The terminal box sits on the side of an upright 460 V pump motor and joins the supply cable to the winding. Datum: centre of its underside, x up, y toward the cable, z outward.

- Motor neck: bare face at z -1.2, 68 x 60 mm, clear inside to 15 mm deep. Wall 4 mm; solid corners beyond x ±24, y ±20. Four M5 screws on 58 x 50 mm.
- Neck gasket (4 mm wide) and lid gasket: 1.5 mm thick, squeezed to 1.2 mm.
- Six winding leads rise at x 20, y 0.
- Terminal board: 54 x 35 mm, centred at x -15. M4 screws at x -24 and -6 reach 6 mm below its seat; live studs stand 25 mm above it.
- Lid: flat, 110 x 110 mm, corners R8, four M6 screws on 94 x 94 mm.
- Cable gland: M20 x 1.5 at x -24, z 19.
- Earth screw: M4 at x 14, y 37, z 14. Motor and lid are earthed through the box.
- IP55, coolant mist, 40 °C air.
- 3,000 a year.

Motor, box and lid must share one earth, so the box is metal. Die-cast A380 gives 3 mm walls with the bosses cast in, and 3,000 a year can carry the die. The walls are drafted 1.5 degrees outside and 2 degrees inside.

- **Stops.** A 59 x 51 mm land under the floor rests on the neck's solid corners, and a 9 mm collar at each lid screw meets the lid. Both are 1.2 mm high and milled bare, so they limit the gaskets' squeeze to 20% and carry the earth.
- **Height, 36 mm.** With the collars, the lid lies 37.2 mm up. The studs end at 3 + 25 = 28 mm, which leaves 9 mm.
- **Gland wall.** It is thickened to about 6.6 mm, for four turns of thread; 3 mm would give two.
- **Board screws.** Two posts reach 4 mm below the underside, into the neck, so the screws grip 6 mm and the board still sits on a flat floor.
- **Corners.** They are cored 13 mm deep from below, to thin the metal under the blind M6 holes.
- **Leads.** They pass a 28 x 14 mm slot beside the board.

The model, in CadQuery:

```python
"""Terminal box."""

import math

import cadquery as cq

TAP_DRILL, TAP_ROOM = {4: 3.3, 5: 4.2, 6: 5, 8: 6.8}, 2.5
LID_TAP = (6, 16)
EARTH_TAP = (4, 8.5)
CLEAR = {4: 4.5, 5: 5.5, 6: 6.6, 8: 9}
NECK_L = 68
NECK_W = 60
NECK_SCREWS = (58, 50)
NECK_WALL = 4
LEAD_X = 20
BOX_W = 110
BOX_H = 36
BOX_R = 8
BOX_WALL = 3
BOX_DRAFT = 1.5
LID_SCREWS = 94
GASKET_GAP = 1.2
STOP_D = 9
CORNER_R = 8
SPOT_D = 12.7
SPOT_Z = BOX_WALL - 0.3
GLAND_X = -24
GLAND_Z = 19
GLAND_D = 20
BOARD_X = -15
STUD_PITCH = 18
POST_H = 4
EARTH_AT, EARTH_H = (14, 37), 14
GLAND_SEAT = (
    cq.Location((GLAND_X, BOX_W / 2, BOX_H))
    * cq.Location((0, 0, 0), (1, 0, 0), -90 - BOX_DRAFT)
    * cq.Location((0, BOX_H - GLAND_Z, 0))
)


def at(x=0, y=0, z=0):
    return cq.Workplane("XY", origin=(x, y, z))


def lid_screws(z=0):
    return at(z=z).rarray(LID_SCREWS, LID_SCREWS, 2, 2)


def tapped(d, depth):
    """A blind tapped hole below z = 0, drilled a little deeper than its thread."""
    r, floor = TAP_DRILL[d] / 2, -depth - TAP_ROOM
    points = [(0, 0), (d / 2, 0), (d / 2, -depth), (r, -depth), (r, floor), (0, floor - 0.6 * r)]
    return cq.Workplane("XZ").polyline(points).close().revolve().val()


def cavity_section(inset=0):
    width = BOX_W - 2 * BOX_WALL - 2 * inset
    return (
        cq.Sketch()
        .rect(width, width)
        # the gasket's land runs on inside the lid screws
        .rarray(LID_SCREWS, LID_SCREWS, 2, 2)
        .circle(CORNER_R + inset, mode="s")
        .reset()
        # thicker wall for the gland's thread
        .push([(GLAND_X - 4, BOX_W / 2)])
        .rect(38 + 2 * inset, 13 + 2 * inset, mode="s")
        .reset()
        .clean()
    )


def terminal_box_body():
    depth = BOX_H - BOX_WALL
    floor = cavity_section(depth * math.tan(math.radians(2)))
    cavity = at(z=BOX_H).placeSketch(
        cavity_section(), floor.moved(cq.Location((0, 0, -depth)))
    ).loft()
    post = cq.Solid.makeCone(4.2, 4.5, POST_H, cq.Vector(0, 0, -POST_H))
    core = cq.Solid.makeCone(4.5, 3.5, 13)
    earth = cq.Solid.makeCone(5, 4.4, EARTH_H, cq.Vector(*EARTH_AT, 0))
    lead = at(LEAD_X).slot2D(28, 14, 90).extrude(BOX_WALL, both=True, taper=-6)
    return (
        at(z=BOX_H)
        .placeSketch(cq.Sketch().rect(BOX_W, BOX_W).vertices().fillet(BOX_R))
        .extrude(-BOX_H, taper=BOX_DRAFT)
        .cut(cavity)
        .union(at(BOARD_X).rarray(STUD_PITCH, 1, 2, 1).eachpoint(lambda loc: post.moved(loc)))
        # Land and collars are milled and left bare, like the neck: they set the gaskets' squeeze and earth the housing and the lid
        .union(
            at(z=-GASKET_GAP).box(
                NECK_L - 2 * NECK_WALL - 1,
                NECK_W - 2 * NECK_WALL - 1,
                GASKET_GAP,
                centered=(True, True, False),
            )
        )
        .union(lid_screws(BOX_H).circle(STOP_D / 2).extrude(GASKET_GAP))
        # the corners are cored from below
        .cut(lid_screws().eachpoint(lambda loc: core.moved(loc)))
        .union(cq.Workplane(obj=earth))
        .cut(lead)
    )


lid_tap = tapped(*LID_TAP)
earth_tap = tapped(*EARTH_TAP).moved(cq.Location((*EARTH_AT, EARTH_H)))

result = (
    terminal_box_body()
    .cut(lid_screws(BOX_H + GASKET_GAP).eachpoint(lambda loc: lid_tap.moved(loc)))
    .cut(cq.Workplane(obj=earth_tap))
    .copyWorkplane(at(BOARD_X, 0, BOX_H))
    .rarray(STUD_PITCH, 1, 2, 1)
    .hole(4)
    .copyWorkplane(at(z=SPOT_Z + BOX_WALL))
    .rarray(*NECK_SCREWS, 2, 2)
    .cboreHole(CLEAR[5], SPOT_D, BOX_WALL)
    .copyWorkplane(cq.Workplane(cq.Plane(GLAND_SEAT)))
    .hole(GLAND_D, 9)
)
```
